- Overhung pin that carries the ball of a rod-end bearing on an aluminium casting of a robot arm.
- Datum: the seat in the casting, the floor of a 46 mm bore 5 mm deep.
- Three M6 screws on a 34 mm circle come through the casting from behind.
- The ball has a 20 mm bore, is 25 mm wide, and its middle stands 26 mm from the seat. The eye round it is 50 mm across and 18 mm wide.
- A 25 mm washer and an M10 screw clamp the ball from the free end.
- Load at the ball's middle: 9 kN across the pin, in any direction, when a stop is struck.
- 900 a year, three on each arm.

The eye hides the whole screw circle, so no key could reach heads on this side. The flange is therefore tapped, and the screws come from behind.

The journal's root is the weak section: 9 kN × 12.5 mm on a 20 mm diameter gives 143 MPa, which 42CrMo4 carries without hardening. Flange and journal are turned in one chucking, so they run true to each other, then the pin is tapped and blackened.

At the seat the moment is 9 kN × 26 mm = 234 N m. The 46 mm flange, 10 mm thick, gives it a wide foot, and the worst-placed M6 sees about 4.6 kN, below its preload of some 9 kN. The bore takes the side force.

A 25 mm shoulder backs the ball. The journal ends 0.3 mm inside the ball's far face, so the washer grips the ball and not the pin.

CAD program (OpenSCAD, mm):

```openscad
/* Rod pin. */

$fn = 96;
eps = 0.01;

ROD_PLANE = 122;
LEAD = 0.6;
SLIP = 0.04;
PITCH = 1.5;  // M10
DRILL_POINT = 140;
EYE_BORE = 20;
BALL_WIDTH = 25;

PLATE_BACK = 144;
PIN_FLANGE_D = 46;
PIN_FLANGE = 10;
PIN_PILOT = 4;
PIN_PCD = 34;
EDGE = 0.5;  // chamfer on turned ends
RUN = 0.02;  // what a journal is under the bore of its bearing or ball
BALL_SEAT_D = 25;
BALL_NIP = 0.3;  // a journal ends this far inside its ball, so that the washer grips the ball
PIN_SEAT = PLATE_BACK + PIN_PILOT;
PIN_SHOULDER = PIN_SEAT - ROD_PLANE - BALL_WIDTH / 2;
PIN_END = PIN_SHOULDER + BALL_WIDTH - BALL_NIP;
PIN_TAP_D = 6;
PIN_END_TAP_D = 10;
PIN_END_TAP_DEPTH = 19;

flange_r = (PIN_FLANGE_D - SLIP) / 2;
journal_r = (EYE_BORE - RUN) / 2;

/* Spots evenly spaced on a circle. */
module ring(pcd, count, start = 0) {
    for (k = [0 : count - 1])
        rotate(start + 360 * k / count)
            translate([pcd / 2, 0, 0])
                children();
}

/* A blind tapped hole going down from z = 0. */
module tapped(d, depth, pitch) {
    r = d / 2;
    core = r - pitch / 2;
    drilled = depth + 2 * pitch;  // how deep the tap drill's full diameter goes
    tip = core / tan(DRILL_POINT / 2);
    rotate_extrude()
        polygon([
            [0, -drilled - tip],
            [core, -drilled],
            [core, -depth],
            [r, -depth],
            [r, eps],
            [0, eps]
        ]);
}

module pin_blank() {
    rotate_extrude()
        polygon([
            [0, 0],
            [flange_r - LEAD, 0],
            [flange_r, LEAD],
            [flange_r, PIN_FLANGE - EDGE],
            [flange_r - EDGE, PIN_FLANGE],
            [BALL_SEAT_D / 2, PIN_FLANGE],
            // the end of the pin that carries a rod end's ball
            [BALL_SEAT_D / 2, PIN_SHOULDER],
            [journal_r, PIN_SHOULDER],
            [journal_r, PIN_END - 1],
            [journal_r - 1, PIN_END],
            [0, PIN_END]
        ]);
}

difference() {
    pin_blank();

    ring(PIN_PCD, 3, 90)
        translate([0, 0, -eps])
            cylinder(d = PIN_TAP_D, h = PIN_FLANGE + 2 * eps);

    translate([0, 0, PIN_END])
        tapped(PIN_END_TAP_D, PIN_END_TAP_DEPTH, PITCH);
}
```
